This gear takes the drive from a servo motor to a robot's forearm joint. The motor's shaft is 19 mm across with a 6 × 6 key; from the motor's face it has a shoulder up to 8 mm and ends at 40. The mating gear has 46 teeth of module 2, lies 68 mm from the shaft's axis and has its teeth from 36 to 46 mm. On the mate's axis another gear, 96 mm across, turns between 25 and 35 mm. The motor gives 4 N m, 10 at its peak, at up to 4,000 rpm, and reverses all day. The gears run in grease within a bore of 64 mm round the shaft. The yearly need is 40.

The centre distance leaves 68 − 46 = 22 teeth, with a tip diameter of 48. At peak the tooth force is 10 / 0.022 = 455 N. On a 10 mm face that is about 455 / (10 × 2 × 0.33) = 69 MPa at the root, light work for case-hardened 16MnCr5. Hardening is there for wear under constant reversing.

The teeth lie mostly beyond the shaft's end, so a 28 mm hub behind them takes the seat and starts at the shoulder. The hub is 34 across. That leaves 3 mm to the neighbouring gear, whose rim comes within 20 mm of the shaft's axis, and over 4 mm of metal outside the keyway.

The bore is ground 0.02 under 19, and the pinion is shrunk on over its key, so it has no play to hammer out. Blank and hub are turned in one piece, then hobbed, keywayed and hardened.

CAD program (FreeCAD, mm):

```python
"""J4 pinion."""

import math
import FreeCAD as App
import Part
from FreeCAD import Vector

LEAD = 0.5  # lead-in of bores and shaft ends
TIGHT = 0.02
BACKLASH = 0.12
KEYS = {19: (6, 6, 3.5)}  # DIN 6885, by shaft: width, height, depth in the shaft
MODULE = 2
J4_TEETH = (22, 46)
WRIST_MOTOR_X = 102
WRIST_GEAR_X = {"J4": (138, 148)}
Z = Vector(0, 0, 1)


def polar(radius, degrees):
    return Vector(radius * math.cos(math.radians(degrees)), radius * math.sin(math.radians(degrees)), 0)


def turned(profile):
    points = [Vector(r, 0, z) for r, z in profile]
    return Part.Face(Part.makePolygon(points + points[:1])).revolve(Vector(0, 0, 0), Z, 360)


def flank(module, teeth, backlash):
    """Radii and half angles up the involute of one tooth."""
    pitch, tip, root = module * teeth / 2, module * (teeth / 2 + 1), module * (teeth / 2 - 1.25)
    base = pitch * math.cos(math.radians(20))

    def involute(r):
        a = math.acos(min(base / r, 1))
        return math.tan(a) - a

    start = max(base, root)
    radii = [start + (tip - start) * (k / 4) ** 1.5 for k in range(5)]
    return root, [(r, math.degrees((math.pi * module / 2 - backlash) / (2 * pitch) + involute(pitch) - involute(r))) for r in radii]


def gear_outline(module, teeth):
    root, side = flank(module, teeth, BACKLASH)
    (start, wide), (tip, narrow) = side[0], side[-1]
    edges = []
    for k in range(teeth):
        a, following = 360 * k / teeth, 360 * (k + 1) / teeth
        rising, falling = Part.BSplineCurve(), Part.BSplineCurve()
        rising.interpolate([polar(r, a - half) for r, half in side])
        falling.interpolate([polar(r, a + half) for r, half in side])
        edges += [
            Part.LineSegment(polar(root, a - wide), polar(start, a - wide)).toShape(),
            rising.toShape(),
            Part.Arc(polar(tip, a - narrow), polar(tip, a), polar(tip, a + narrow)).toShape(),
            falling.toShape(),
            Part.LineSegment(polar(start, a + wide), polar(root, a + wide)).toShape(),
            Part.Arc(polar(root, a + wide), polar(root, (a + following) / 2), polar(root, following - wide)).toShape(),
        ]
    return Part.Face(Part.Wire(edges))


def keyway_depth(bore):
    return bore / 2 + KEYS[bore][1] - KEYS[bore][2] + 0.3


teeth = J4_TEETH[0]
width = WRIST_GEAR_X["J4"][1] - WRIST_GEAR_X["J4"][0]
bore = 19
hub = 34
hub_length = WRIST_GEAR_X["J4"][0] - WRIST_MOTOR_X - 8
past = 1  # overrun of the cutting shapes

# Teeth from 0 to "width", chamfered at their tips
tip = MODULE * (teeth + 2) / 2
blank = turned([
    (0, 0),
    (tip - LEAD, 0),
    (tip + past, LEAD + past),
    (tip + past, width - LEAD - past),
    (tip - LEAD, width),
    (0, width),
])
blank.rotate(Vector(0, 0, 0), Z, 180 / teeth)  # the seam lies in a tooth gap
outline = gear_outline(MODULE, teeth)
outline.translate(Vector(0, 0, -past))
gear = outline.extrude(Z * (width + 2 * past)).common(blank)

# Hub behind the teeth
gear = gear.fuse(turned([
    (0, -hub_length),
    (hub / 2 - LEAD, -hub_length),
    (hub / 2, -hub_length + LEAD),
    (hub / 2, width / 2),
    (0, width / 2),
]))

# A keyed gear is shrunk on
r = (bore - TIGHT) / 2
gear = gear.cut(turned([
    (0, -hub_length - past),
    (r + LEAD + past, -hub_length - past),
    (r, -hub_length + LEAD),
    (r, width - LEAD),
    (r + LEAD + past, width + past),
    (0, width + past),
]))

# Keyway
key = KEYS[bore][0]
keyway = Part.makeBox(keyway_depth(bore), key, hub_length + width + 2 * past, Vector(0, -key / 2, -hub_length - past))

result = gear.cut(keyway)
Part.show(result)
```
